A spring returns a sliding carriage through a rod beside it. This lug ties the rod to the carriage and meets the forward stop. Datum: carriage centre line and underside.

- Carriage: steel, 50 mm wide, 12 mm thick. A rail under it is 20 mm wide.
- Rod: M8, lengthwise, 42.5 mm to the near side and 8 mm below the underside.
- Ahead of the lug, a spring and washer of 23 mm diameter surround the rod.
- Rod load: 640 N steady, 3,100 N as a shock when the carriage runs home.
- Forward stop: a fixed 15 mm bumper, 21 mm to the near side and 16 mm below. At home its face is 55 mm ahead of the point where the rod enters the lug. It must be met after 15 mm of travel, with up to 900 N.
- The deck lies 30 mm below.
- 150 a year.

The rod pulls well outside the carriage, so the lug has to resist twisting as well as pull. I make it L-shaped, milled from mild steel bar.

A 12 mm thick cross-piece reaches out to the rod, which screws into an M8 thread through it. At the carriage's edge the shock gives 3,100 × 17.5 = 54 N m on a 25 × 12 mm section, or 90 MPa.

An arm, 13 mm wide, runs 40 mm forward between spring and rail. It does two jobs. Its end meets the bumper after exactly 55 − 40 = 15 mm. And it spreads three M5 screws and two 5 mm dowels along one line, the dowels 20 mm apart. The shock's twist of 74 N m puts 3.7 kN on each dowel, which 5 mm steel pins can take.

The 25 mm height leaves 5 mm to the deck. A 6.5 mm radius eases the inner corner.

CAD program (build123d, mm):

```python
"""Carriage lug. Hangs under the carriage and takes the spring rod; its arm spreads screws and dowels against the rod's offset."""

import math
from build123d import *

PITCH = {4: 0.7, 5: 0.8, 6: 1.0, 8: 1.25, 10: 1.5, 12: 1.75}
DRILL_POINT = 118
LEAD_IN = 0.5
PIPE_D = 10.2
PIPE_DRILL = 9.0
PIN_FIT, REAM_STOP = 0.03, 0.5  # dowel holes are reamed so much under size where the m6 pin is pressed, and over size where it slides
GUIDE_H = 30
CARRIAGE_W = 50
ROD_Y = -42.5
ROD_H = 22
SLIDE_DOWEL_D = 5
LUG_X, LUG_L, LUG_Y0, LUG_Y1, LUG_H, LUG_ARM = 112, 12, -52, -12, 25, 40  # carriage lug
LUG_THREAD = 12
LUG_DRILL = 15
LUG_BLEND = 6.5
LUG_REAM = 9
LUG_HOLES = [(LUG_X + LUG_L / 2 - i * LUG_ARM / 4, (LUG_Y1 - CARRIAGE_W / 2) / 2) for i in range(5)]
LUG_SCREWS, LUG_DOWELS = LUG_HOLES[::2], LUG_HOLES[1::2]
DOWN = (0, 0, -1)
FRONT = (-1, 0, 0)


def facing(point, normal):
    """The place on a face at that point, with its z out of the face."""
    return Plane(origin=point, z_dir=normal).location


def point_length(d):
    return d / 2 / math.tan(math.radians(DRILL_POINT / 2))


def tap_drill(d, pitch=None):
    return PIPE_DRILL if d == PIPE_D else round(d - (pitch or PITCH[d]) + 0.01, 1)


def ream_drill(d):
    return round(d - 0.3, 1)


class Drilled(BasePartObject):
    """A blind hole with the drill's point; opened = (diameter, depth) taps or reams its mouth."""

    def __init__(self, d, depth, opened=None, lead_in=0):
        mouth = [(opened[0] / 2, -lead_in), (opened[0] / 2, -opened[1]), (d / 2, -opened[1])] if opened else [(d / 2, 0)]
        corners = [(0, 0), *[(mouth[0][0] + lead_in, 0)] * bool(lead_in), *mouth, (d / 2, -depth), (0, -depth - point_length(d))]
        section = Face(Wire.make_polygon([(r, 0, z) for r, z in corners]))
        super().__init__(Solid.revolve(section, 360, Axis.Z), mode=Mode.SUBTRACT)


class Tapped(Drilled):
    """A blind tapped hole."""

    def __init__(self, d, thread_depth, drill_depth):
        super().__init__(tap_drill(d), drill_depth, (d, thread_depth))


class Reamed(Drilled):
    """A dowel hole with its lead-in."""

    def __init__(self, d, depth):
        super().__init__(ream_drill(d), depth + REAM_STOP, (d, depth), LEAD_IN)


def outline(corners):
    """A sketch through corners (x, y) or (x, y, radius), listed anticlockwise."""
    with BuildSketch(mode=Mode.PRIVATE) as sketch:
        Polygon(*[c[:2] for c in corners], align=None)
        for x, y, radius in (c for c in corners if len(c) == 3):
            fillet(sketch.vertices().sort_by_distance((x, y, 0))[0], radius)
    return sketch.sketch


edge = -CARRIAGE_W / 2
with BuildPart() as lug:
    extrude(outline([(0, LUG_Y0), (LUG_L, LUG_Y0), (LUG_L, LUG_Y1), (-LUG_ARM, LUG_Y1), (-LUG_ARM, edge), (0, edge, LUG_BLEND)]), LUG_H, dir=DOWN)
    with Locations(facing((0, ROD_Y, ROD_H - GUIDE_H), FRONT)):
        Hole(8 / 2)
    with Locations(*[(x - LUG_X, y) for x, y in LUG_SCREWS]):
        Tapped(5, LUG_THREAD, LUG_DRILL)
    with Locations(*[(x - LUG_X, y) for x, y in LUG_DOWELS]):
        Reamed(SLIDE_DOWEL_D - PIN_FIT, LUG_REAM)

result = lug.part
```
